Two female G1/2 ports face each other, one in a PVC valve and one in a tank fitting. Join them. Each port starts with a plain recess, 22 mm across and 3.5 mm deep, followed by at least 15 mm of thread.

The user seals the threads with PTFE tape and tightens with a spanner. The valve's handle must then face whichever way the user wants, with both joints still tight. Keep the two port faces within 12 mm of each other and the water way at 13 mm or more.

The worst load is a trip over the hose: a single 100 N downward pull, 115 mm from the first thread in the tank fitting. Water is cold, with only a tank's head. We need 100,000 a year.

Aiming the handle rules out parallel threads that are tight only against a shoulder. Both ends are taper R1/2, which stay tight over a range. The hexagon is drawn 1 mm off each port face, and half a turn moves it 0.9 mm, so every angle can be reached.

The pull bends the first engaged thread with 11.5 N m. With 18.8 mm at the thread's root and a 13.3 mm bore, the section is 490 mm³, which gives 23 MPa. The notch roughly doubles that, so I take rigid PVC, at about 50 MPa, and accept that it is good for one tug and not for a steady load. The bore narrows to 13.1 mm and no further.

It is injection moulded along its axis with plain 16 mm spigots, threaded afterwards. The last 2.8 mm beside the hexagon stays full wall, with an R0.6 root on both spigots. If a spigot met the hexagon in a sharp corner, PVC could crack from there when the hose is pulled. The hexagon is 24 mm across flats and 6 mm long.

The model, in CadQuery:

```python
"""Nipple."""

from math import cos, pi, radians, tan
import cadquery as cq

CORE_DRAFT = 0.6
CORE_SLOPE = tan(radians(CORE_DRAFT))
G_MAJOR = 20.955
R_GAUGE_L = 8.2
SPIGOT_L, ROOT_R, LEAD_IN = 16, 0.6, 1.3  # the thread runs out on the full wall
NIPPLE_BORE = 13.1
NIPPLE_AF, NIPPLE_HEX_L = 24, 6
EDGE_R = 0.5


def turned(*points):
    """A solid of revolution about z, from (radius, z) corners."""
    return cq.Workplane("XZ").polyline(points).close().revolve(360, (0, 0, 0), (0, 1, 0))


def spigot():
    """A male R1/2 thread that stands on z = 0, drawn plain as moulded; the full-form threading tool cuts its 1 in 16 taper."""
    root = G_MAJOR / 2 + (SPIGOT_L - R_GAUGE_L) * CORE_SLOPE
    tip = root - (SPIGOT_L - LEAD_IN) * CORE_SLOPE
    return turned((0, 0), (root, 0), (tip, SPIGOT_L - LEAD_IN), (tip - LEAD_IN, SPIGOT_L), (0, SPIGOT_L))


def taper(d, length):
    """The room of a core pin: d across at z = 0, and wider along z."""
    return turned((0, 0), (d / 2, 0), (d / 2 + length * CORE_SLOPE, length), (0, length))


def flats(af, sides, length, corner, draft=0):
    """Spanner flats that stand on z = 0, with one flat toward +y."""
    outline = (
        cq.Sketch()
        .regularPolygon(af / 2 / cos(pi / sides), sides, 180 / sides)
        .vertices()
        .fillet(corner)
    )
    return cq.Workplane("XY").placeSketch(outline).extrude(length, taper=draft)


nipple = (
    flats(NIPPLE_AF, 6, NIPPLE_HEX_L, EDGE_R, CORE_DRAFT)
    .union(spigot().translate((0, 0, NIPPLE_HEX_L)))
    .union(spigot().rotate((0, 0, 0), (1, 0, 0), 180))
    # the roots of both spigots
    .edges(
        cq.selectors.NearestToPointSelector((0, 0, 0))
        + cq.selectors.NearestToPointSelector((0, 0, NIPPLE_HEX_L))
    )
    .fillet(ROOT_R)
    .cut(taper(NIPPLE_BORE, NIPPLE_HEX_L + SPIGOT_L))
    .cut(taper(NIPPLE_BORE, SPIGOT_L).rotate((0, 0, 0), (1, 0, 0), 180))
)

result = nipple
```
